The nose of a robotic mower rests on one swivelling wheel, held by this stem. Datum: the swivel axis at the ground; y toward the tail, z up, mm.

- Two bushes for an 8 mm shaft: the lower from z 109 to 115.5, the upper closed at z 145, where the stem's end bears.
- When the nose is lifted, the stem must drop 8 and then be caught by the lower bush's top.
- It carries a ring magnet, 16 × 8 × 5, with its underside at z 126 when loaded.
- Wheel: 90 in diameter, 56 wide, centred at x 0, y 25, z 45, on two bearings of 8 bore with outer faces at x ±16. An M8 lock nut clamps their inner rings.
- Nothing beyond 75 from the swivel axis.
- Load: up to 93 N on the wheel. Mud and rain.
- 30,000 a year.

Bushes and bearings both take 8 mm, so one stainless rod can be swivel, arm and axle. It needs three bends and no weld.

Between the wheel's top at z 90 and the lower bush at 109 there are 19 mm. The arm passes at z 96.5, and its bend of 12 mm radius begins at 108.5, just under the bush. The leg runs down at x −38.5, 6.5 mm clear of the wheel's side.

The leg bends under 93 N × 38.5 mm. With a section modulus of 50 mm³ that is 71 MPa. The axle sees about the same at its cross hole. Annealed 304 yields near 200 MPa.

Two 2.5 mm holes take cross pins. The upper pin sits 8 mm above the lower bush: it catches the stem when it drops, and it carries the magnet. The other gives the bearings their shoulder at x −16. The far end is threaded M8 over 13 mm for the nut.

The part in FreeCAD (millimetres):

```python
"""Caster stem."""

import math
import FreeCAD as App
import Part
from FreeCAD import Vector

CASTER_R = 45
ROD = 8
ARM_X = -38.5
TRAIL, ROD_BEND, ARM_Z, STEM_TOP, DROP, ROD_END, CASTER_SEAT = 25, 12, 96.5, 145, 8, 27, 9
BUSH_TOP = 115.5
CROSS_PIN = 2.5
STEM_PIN_Z, AXLE_PIN_X = BUSH_TOP + DROP + CROSS_PIN / 2, -CASTER_SEAT - 7 - CROSS_PIN / 2  # the lift magnet lies on the upper pin with its south pole up


def bore(at, z0, z1, d):
    return Part.makeCylinder(d / 2, abs(z1 - z0), Vector(at[0], at[1], z0), Vector(0, 0, z1 - z0))


def cross_bore(y, z, x0, x1, d):
    return Part.makeCylinder(d / 2, abs(x1 - x0), Vector(x0, y, z), Vector(x1 - x0, 0, 0))


def fillet_polyline(points, radius):
    """A wire through the points, with its square corners rounded."""
    points = [Vector(*p) for p in points]
    edges, start = [], points[0]
    for before, corner, after in zip(points, points[1:], points[2:]):
        u = (before - corner).normalize()
        v = (after - corner).normalize()
        a, b = corner + u * radius, corner + v * radius
        middle = corner + (u + v) * (radius * (1 - math.sqrt(0.5)))
        edges += [Part.LineSegment(start, a).toShape(), Part.Arc(a, middle, b).toShape()]
        start = b
    edges.append(Part.LineSegment(start, points[-1]).toShape())
    return Part.Wire(edges)


STEM_CORNERS = [(0, 0, STEM_TOP), (0, 0, ARM_Z), (ARM_X, TRAIL, ARM_Z), (ARM_X, TRAIL, CASTER_R), (ROD_END, TRAIL, CASTER_R)]

path = fillet_polyline(STEM_CORNERS, ROD_BEND)
profile = Part.Wire(Part.Circle(Vector(0, 0, STEM_TOP), Vector(0, 0, 1), ROD / 2).toShape())
stem = path.makePipeShell([profile], True, False)
stem = stem.cut(cross_bore(0, STEM_PIN_Z, -ROD, ROD, CROSS_PIN))
stem = stem.cut(bore((AXLE_PIN_X, TRAIL), CASTER_R - ROD, CASTER_R + ROD, CROSS_PIN))

result = stem
Part.show(result)
```
